- Job: takes the pull of a launching bungee under an aircraft's nose, and lets the ring drop off by itself when the line goes slack.
- Load: 400 N, forward and 20° down, from a ring of 5 mm wire.
- Datum: the front of two M4 bolts. The second lies 32 aft at the same height.
- The ring bears 17 aft and 32.5 below the datum.
- Holder: a slot 3.3 wide, from 7.5 ahead to 38.5 aft, and up to 11 above.
- Floor: its top lies 9 below the datum. Its slot is 4 wide, open at the floor's front edge 8 aft, and ends 29 aft.
- The fuselage skin lies about 24 below the datum at the ring, and the ring must pass under it. The skin's slot for the hook is 4 wide, from 7 to 32 aft.
- The propeller's lower blade, when it folds back, comes to rest on the hook's lower front corner.
- The bungee's line may brush the part and must not be cut.
- Grass, rain and grit. 100 a year.

A flat plate does the whole job: the tang fills the holder's slot, the narrower shank, 19 mm wide, passes through the floor, and the hook opens to the rear. While the line pulls forward, the ring is held against the neck. When it goes slack, the ring slides off over a foot whose top falls 1 mm toward its end.

I cut it by laser from 3.04 mm stainless steel, which needs no coating in wet grass. Corners are rounded to 1.5 mm, and tumbling takes the edges off so that they can't cut the line.

The neck is 8 mm wide. The ring's 376 N forward acts 7.5 mm below its upper end, and the 136 N downward acts at the wire's centre, 6.5 mm off its middle: 3,700 N mm on 32.4 mm³ is 114 MPa, plus 6 MPa of direct pull. The steel yields at about 215 MPa. Above the neck the plate widens to 19 mm, as the lever grows.

CAD program (CadQuery, mm):

```python
"""Launch hook. Open to the rear, so that the bungee's ring drops off when its line goes slack.

Drawn flat: x runs aft and y up, which are the aircraft's y and z. The front bolt, the brief's datum, lies at (158, -57).
"""

import cadquery as cq

HOOK = (3.04, ((167, -92), (171, -98), (186, -98), (186, -93), (175, -92), (175, -82), (186, -72)))  # thickness; y, z
HOOK_TANG = ((186, -65), (196, -65), (196, -50), (151, -50), (151, -64), (163, -64), (167, -68))  # y, z
HOOK_BOLTS = ((158, -57), (190, -57))

result = (
    cq.Workplane("XY")
    .polyline([*HOOK[1], *HOOK_TANG])
    .close()
    .extrude(HOOK[0])
    .edges("|Z")
    .fillet(1.5)
    .faces(">Z")
    .workplane(origin=(0, 0, 0))
    .pushPoints(HOOK_BOLTS)
    .hole(4.3)
)
```
